A short link steadies the rod that drives each leg of a walking toy. It has two pivots, 18 mm apart.

One is a fixed pin on the side frame, with a round shoulder 4.8 mm in diameter and 3.6 mm long under a flange. The other is a peg on the rod, 3.4 mm in diameter. Two lugs on it, 5.6 mm across and 1.4 mm wide, lie along the rod, with their undersides 3.6 mm above the rod's face. The link swings through about 40°, and its line stays 44 to 83° from the rod's.

Expect up to 30 N along the link, either way, when a child forces a foot. The child twists it onto the rod by hand and then presses in the frame pin. Indoor use, with no lubrication. Order quantity: 800,000 a year, eight per toy.

Both pivots offer a 3.6 mm space, so the eyes are 3.2 mm thick and keep 0.2 of play on each side.

The frame end is a 9 mm eye with a 5.0 mm bore on the 4.8 shoulder. The rod end is an 8 mm eye with a keyhole: a 3.6 mm hole and a slot 6.0 × 1.7 mm that lets the lugs through. The slot lies along the link. The rod's lugs stay at least 44° away from it, so the joint cannot open in use, yet it comes apart when the pieces are turned by hand.

The web between the eyes is 5.8 × 2 mm. At 30 N it carries under 3 MPa, so strength does not set its size.

ABS runs dry at these slow speeds. At 800,000 a year the link is injection moulded. It has no undercut, so a plain two-part mould does, parted in the middle plane.

CAD program (build123d, mm):

```python
"""Lower rocker."""

import math
from build123d import *

DRAFT = 1
FINE_DRAFT = 0.6  # on journals and cores
PLAY = 0.2  # of every pivot, across and along
LEAD_IN = 0.3
LAND = 2.9  # the length of a bore that has no draft
LOWER_ROCKER = 18
LEG_T = 3.2
WEB_T = 2
PEG_D = 3.4
LUG_SPAN = 5.6
LUG_W = 1.4
EYE_D, SMALL_EYE_D = 9, 8
LOWER_ROCKER_W = 5.8
EDGE_R, EJECTOR_MARKS, MARK_DEPTH = 0.3, (7, 11.7), 0.1
SHOULDER_D = 4.8


def slope(height, degrees=DRAFT):
    return height * math.tan(math.radians(degrees))


def bore(d, mouth, floor, land=LAND):
    """The room of a round hole: a lead-in, then draft if it is deep, and a straight land at the floor."""
    way, drafted = math.copysign(1, floor - mouth), abs(floor - mouth) - LEAD_IN - land
    wide = d / 2 + slope(max(drafted, 0), FINE_DRAFT)
    step = [(d / 2, floor - way * land)] if drafted > 0.01 else []
    with BuildPart() as part:
        with BuildSketch(Plane.XZ):
            with BuildLine():
                Polyline((0, mouth), (wide + LEAD_IN, mouth), (wide, mouth + way * LEAD_IN), *step, (d / 2, floor), (0, floor), close=True)
            make_face()
        revolve(axis=Axis.Z)
    return part.part


def keyhole(angle):
    with BuildSketch() as hole:
        Circle((PEG_D + PLAY) / 2)
        Rectangle(LUG_SPAN + 2 * PLAY, LUG_W + 1.5 * PLAY, rotation=angle)
    return hole.sketch


with BuildPart() as rocker:
    with BuildSketch():
        Rectangle(LOWER_ROCKER, LOWER_ROCKER_W, align=(Align.MIN, Align.CENTER))
    extrude(amount=WEB_T / 2, both=True)
    fillet(rocker.edges().filter_by(Axis.X), EDGE_R)
    with BuildSketch():
        Circle(EYE_D / 2)
        with Locations((LOWER_ROCKER, 0)):
            Circle(SMALL_EYE_D / 2)
    extrude(amount=LEG_T / 2, both=True)
    fillet(rocker.edges().group_by(Axis.Z)[0] + rocker.edges().group_by(Axis.Z)[-1], EDGE_R)
    add(bore(SHOULDER_D + PLAY, LEG_T / 2, -LEG_T / 2), mode=Mode.SUBTRACT)
    with BuildSketch(Plane.XY.offset(WEB_T / 2)):  # ejector marks
        with Locations(*[(x, 0) for x in EJECTOR_MARKS]):
            Circle(1.4)
    extrude(amount=-MARK_DEPTH, mode=Mode.SUBTRACT)
    with BuildSketch():
        with Locations((LOWER_ROCKER, 0)):
            add(keyhole(0))
    extrude(amount=LEG_T, both=True, mode=Mode.SUBTRACT)

result = rocker.part
```
